- Holds the back unit of a powered leg brace to the pelvis; waists of 720 to 1200 mm. One per machine, 120 a year.
- Datum: spine at zero, heights from the hip axis.
- Back unit: a flat face with six studs, 7 mm across and 2 mm high, at 48 mm each side of the spine and heights 103, 165 and 187 mm. Two steel bars clamp the belt there.
- Front closure: 38 mm webbing, middle at height 181. On the left it is sewn to the belt's end; on the sound side it is sewn on far behind the end, from 94 mm forward of the back. It does the adjusting.
- A stop button's box is screwed on at the sound side, 242 mm round from the spine: two M3, 48 mm apart, at height 148.
- A 6 mm pad is laminated to the inside.
- At the hip's peak torque the belt pulls with 780 N, shared by its two sides.
- Worn over clothes, by many people.

The pull should go from the webbing to the steel bars without crossing a seam in the back, so the belt is one piece of heavy cloth, 2 mm thick, with both wings. It is cut flat.

It is about 810 mm long. On large waists the webbing bridges the gap; on the smallest, one wing slides under the other.

At the back it is 113 mm tall, which spreads the pull and covers all six studs. Toward the front the wings rise and taper to 38 mm, from height 162 to 200, so each tip matches the webbing's width and height. The left tip, to which its webbing is sewn, carries 390 N on 38 × 2 mm, about 5 MPa.

Six holes of 7.2 mm hang the cloth on the studs while the bars are screwed on; the clamped area then carries the load, not the holes' edges. The studs are as high as the cloth is thick, 2 mm, so on plain cloth the bars would land on them and leave it unsqueezed, and a side's 390 N could fall on the edges of three holes, 130 N each. So a patch of close-woven cloth, 1 mm thick and 16 × 100 mm like the bar, is glued on under each bar, and the holes go through both layers. These 3 mm must give by a third before a bar meets its studs; until then the screws' whole force grips the cloth. With a friction of 0.3 on the back unit's face alone, 390 N takes 1300 N of grip, 433 N from each of a bar's three screws; an M3 tightened to 0.5 N m gives about 830 N. The M3 × 20 screws end 0.5 to 1.5 mm short of the lumbar plate's rear face, clear of the pelvic bracket that slides there, and hold in at least 2.5 mm of the plate. Two 3.4 mm holes take the button box.

CAD program (CadQuery, mm):

```python
"""Belt."""

import math
import cadquery as cq

BELT_T, BELT_BACK, BELT_R1, BELT_SIDE, BELT_R2, BELT_ARC = 8, 70, 82, 106, 120, 40
BELT_EDGES = [(0, 88, 201), (70, 88, 201), (205, 94, 203), (311, 118, 214), (362, 136, 216), (382, 146, 212), (392, 154, 206), (397, 162, 200)]
BELT_BAR, BELT_BAR_X, BELT_BAR_Y, BELT_ROWS = (16, 100, 1.5), (-48, 48), 145, (103, 165, 187)  # two bars clamp the cloth
BELT_BOLTS = [(x, y) for x in BELT_BAR_X for y in BELT_ROWS]
BELT_STUD = 7
BELT_CLOTH = (6, 2)
BELT_PATCH = 1  # thickness of the patch under each bar; it lifts the bars off the studs, so that they grip the cloth
POD_AT = (122, 136)
POD_BOLTS = [(x, 12) for x in (-24, 24)]
CLEAR = {2.5: 2.9, 3: 3.4, 4: 4.5, 5: 5.5}
WAIST = (BELT_BACK + BELT_R1 - BELT_R2, BELT_T + BELT_R1 + BELT_SIDE)  # centre of the belt's front curves


def span(step, thickness):
    """Length along the middle of a strip of a straight, or of an (inner radius, angle) bend."""
    return (step[0] + thickness / 2) * math.radians(step[1]) if isinstance(step, tuple) else step


def edges_at(edges, s):
    """Bottom and top of a strip at s, between (s, bottom, top) knots."""
    a, b = next(((a, b) for a, b in zip(edges, edges[1:]) if s <= b[0]), edges[-2:])
    t = min(max((s - a[0]) / (b[0] - a[0]), 0), 1)
    return a[1] + (b[1] - a[1]) * t, a[2] + (b[2] - a[2]) * t


def strip(path, thickness, edges, start):
    """Sheet that stands along Z and runs from start along X, through straights and bends (+ turns left)."""
    here, done, pieces = start, 0, []
    for step in path:
        length = span(step, thickness)

        def place(s):
            if not isinstance(step, tuple):
                return here * cq.Location((s, 0, 0))
            radius = step[0] + thickness / 2
            return here * cq.Location((0, radius, 0), (0, 0, 1), step[1] * s / length) * cq.Location((0, -radius, 0))

        def section(s, half=thickness / 2, heights=None):
            low, high = heights or edges_at(edges, done + s)
            corners = [(0, -half, low), (0, half, low), (0, half, high), (0, -half, high)]
            return cq.Wire.makePolygon([cq.Vector(*p) for p in corners], close=True).moved(place(s))

        stops = [0, *(e[0] - done for e in edges if 0.5 < e[0] - done < length - 0.5), length]
        for a, b in zip(stops, stops[1:]):
            if not isinstance(step, tuple):
                pieces.append(cq.Solid.makeLoft([section(a), section(b)], True))
                continue
            first, last = edges_at(edges, done + a), edges_at(edges, done + b)
            centre = cq.Vector(*(here * cq.Location((0, step[0] + thickness / 2, 0))).toTuple()[0])
            level = first == last
            heights = first if level else (min(first + last) - 1, max(first + last) + 1)
            profile = cq.Face.makeFromWires(section(a, heights=heights))
            band = cq.Solid.revolve(profile, step[1] * (b - a) / length, centre, centre + cq.Vector(0, 0, 1))
            if not level:
                sections = [section(a + (b - a) * k / 6, thickness / 2 + 1) for k in range(7)]
                band = band.intersect(cq.Solid.makeLoft(sections))
            pieces.append(band)
        here, done = place(length), done + length
    return cq.Workplane(obj=pieces[0].fuse(*pieces[1:]).clean())


def belt_strip(layer):
    depth, thickness = layer
    wing = [(BELT_R2 + depth, BELT_ARC), BELT_SIDE, (BELT_R1 + depth, 90)]
    path = [*wing, 2 * BELT_BACK, *wing[::-1]]
    half = sum(span(step, thickness) for step in path) / 2
    knots = [(s * half / BELT_EDGES[-1][0], low, high) for s, low, high in BELT_EDGES[1:]]
    edges = [(half - s, low, high) for s, low, high in knots[::-1]] + [(half + s, low, high) for s, low, high in knots]
    return path, thickness, edges, round_waist(BELT_R2 + depth + thickness / 2, BELT_ARC)


def round_waist(radius, angle):
    """A place on the left front curve of the belt, heading anticlockwise: rearward."""
    centre = cq.Location((-WAIST[0], WAIST[1], 0), (0, 0, 1), 180 - angle)
    return centre * cq.Location((radius, 0, 0), (0, 0, 1), 90)


def make_belt():
    # the patches, on the wearer's side; they start inside the cloth to join it
    patches = (
        cq.Workplane("XZ", origin=(0, BELT_CLOTH[1] + BELT_PATCH, 0))
        .pushPoints([(x, BELT_BAR_Y) for x in BELT_BAR_X])
        .rect(*BELT_BAR[:2])
        .extrude(BELT_CLOTH[1] / 2 + BELT_PATCH)
        .edges("|Y")
        .fillet(4)
    )
    at_back = cq.Workplane("XZ").pushPoints(BELT_BOLTS).circle((BELT_STUD + 0.2) / 2).extrude(-BELT_T)
    at_pod = (
        cq.Workplane("YZ", origin=(BELT_BACK + BELT_R1 + BELT_T, *POD_AT))
        .pushPoints(POD_BOLTS)
        .circle(CLEAR[3] / 2)
        .extrude(-BELT_T)
    )
    return strip(*belt_strip(BELT_CLOTH)).union(patches).cut(at_back).cut(at_pod)


result = make_belt()
```
